A serving robot's cup shelf hangs between two uprights, and one of these supports on each upright carries an end of it. Measured outward from the shelf's middle and down from its underside, the upright's flat face is at 209 mm and has M4 threads behind it, 18 mm down and 63 mm to either side; the shelf comes down on the support from above and takes M4 screws at 194 mm, 80 mm to either side, which are driven from above with no access underneath. A pan under the shelf reaches out to 183 mm. The shelf carries 10 kg, all of which may stand at one end, and drinks get spilled on it; 2,000 a year.

Between the pan at 183 mm and the upright at 209 mm there are 26 mm for a ledge. I fold an angle from 2 mm steel, 190 mm long. Its flange reaches in to 185.5 mm, which leaves the pan 2.5 mm, and its leg hangs 27 mm down the upright.

With 100 N at one end, acting about 15 mm from the upright, the flange is bent by 1.5 N m over its full length. That is some 12 MPa. The leg levers on its lower edge, 9 mm under its screws, and pulls each of them with about 83 N.

The shelf's screws need threads that can't turn or fall out, so the flange has two 5.4 mm holes for press-in M4 nuts. They are drilled after bending, in a jig that locates on the leg's flat face and its screw holes, which puts them true to the leg; reaming then brings them to size. The leg has two 4.5 mm clearance holes.

Its free corners are rounded by 4 mm for the hands that wipe there. Powder coating keeps spills off the steel.

The part in CadQuery (millimetres):

```python
"""Shelf rail, as it stands at the shelf's +x end: x = 0 is the shelf's middle, and z runs up from the floor, with the shelf's underside at 933."""

import cadquery as cq

WALL = 3
LINING_X = 212
BEAM_ZS = (718, 948)
SHELF_Z = 938
SHELF_T = 5
SHELF_SCREW = (194, 80)
CLEAR = {2.5: 2.9, 3: 3.4, 4: 4.5, 5: 5.5, 6: 6.6, 8: 9}  # ISO 273 medium clearance holes
SHEET_T = 2
CROSS_DROP = 33
RAIL_SCREW_Y = 63
RAIL_L, RAIL_LEG = 190, 27
SIDES = (-1, 1)

RAIL_SCREW_Z = BEAM_ZS[1] - CROSS_DROP
CLINCH_HOLE = 5.4
RAIL_X, RAIL_Z = LINING_X - WALL, SHELF_Z - SHELF_T
RAIL_PROFILE = [
    (RAIL_X, RAIL_Z - RAIL_LEG),
    (RAIL_X, RAIL_Z),
    (SHELF_SCREW[0] - 8.5, RAIL_Z),
    (SHELF_SCREW[0] - 8.5, RAIL_Z - SHEET_T),
    (RAIL_X - SHEET_T, RAIL_Z - SHEET_T),
    (RAIL_X - SHEET_T, RAIL_Z - RAIL_LEG),
]
RAIL_HOLES = [(s * RAIL_SCREW_Y, RAIL_SCREW_Z) for s in SIDES]
SHELF_NUTS = [(SHELF_SCREW[0], s * SHELF_SCREW[1]) for s in SIDES]


def make_shelf_rail():
    rail = (
        cq.Workplane("XZ", origin=(0, RAIL_L / 2, 0))
        .polyline(RAIL_PROFILE)
        .close()
        .extrude(RAIL_L)
    )
    # the bend, with an inside radius of one thickness
    rail = rail.edges("|Y and >X and >Z").fillet(2 * SHEET_T)
    rail = rail.edges(
        cq.selectors.NearestToPointSelector((RAIL_X - SHEET_T, 0, RAIL_Z - SHEET_T))
    ).fillet(SHEET_T)
    # the free corners of both legs
    rail = rail.edges("(|X and <Z) or (|Z and <X)").fillet(4)

    screw_holes = (
        cq.Workplane("YZ", origin=(RAIL_X, 0, 0))
        .pushPoints(RAIL_HOLES)
        .circle(CLEAR[4] / 2)
        .extrude(-SHEET_T)
    )
    nut_holes = (
        cq.Workplane("XY", origin=(0, 0, RAIL_Z))
        .pushPoints(SHELF_NUTS)
        .circle(CLINCH_HOLE / 2)
        .extrude(-SHEET_T)
    )
    return rail.cut(screw_holes).cut(nut_holes)


result = make_shelf_rail()
```
